A washing robot drags its water hose behind it. The hose is tied to a bent tube, and this part anchors that tube on the robot's beam. Forty a year.

Datum: the tube's axis where it meets the beam's face.

- Tube: 304 stainless, 8 mm outside, square to the face, joined for good.
- Beam: face 20 mm wide, with a slot along its middle for M4 nuts.
- If the hose snags, it pulls with 40 N along the beam, either way. The pull acts 86 mm out from the face and 75 mm to the side of the tube's axis, square to the beam.
- The tube must not turn or work loose.
- Permanently wet, outdoors.

The snag does two things at the foot: it bends the tube along the beam with 40 x 86 = 3,440 N mm, and twists it about its own axis with 40 x 75 = 3,000 N mm. One central fixing could turn, so two M4 screws sit in the slot, 15 mm to each side of the tube. They take the twist as 3,000 / 30 = 100 N each.

The tube is 304, so the foot is too, and the two are TIG welded. It is laser-cut from 3 mm sheet, with an 8.2 mm hole that locates the tube for welding.

The plate is 44 x 20 mm, as wide as the beam. In bending it pivots on one end and pulls on the far screw, 37 mm away, with 3,440 / 37 = 93 N. The plate is bent most at the tube's edge on the pivot's side, 18 mm from the end: 93 x 18 / 30 = 56 MPa, which 304 carries easily.

The model, in CadQuery:

```python
"""Stay foot. Two screws along the upper beam's slot hold it, so that the stay can't turn."""

import cadquery as cq

BEAM = 20
PLATE = 3
M4_CLEAR = 4.5
STAY_FOOT_L, STAY_SCREWS, STAY_HOLE = 44, 30, 8.2

result = (
    cq.Workplane("XY")
    .box(STAY_FOOT_L, BEAM, PLATE, centered=(True, True, False))
    .edges("|Z")
    .fillet(5)
    .faces(">Z")
    .workplane(origin=(0, 0, PLATE))
    .hole(STAY_HOLE)
    .pushPoints([(-STAY_SCREWS / 2, 0), (STAY_SCREWS / 2, 0)])
    .hole(M4_CLEAR)
)
```
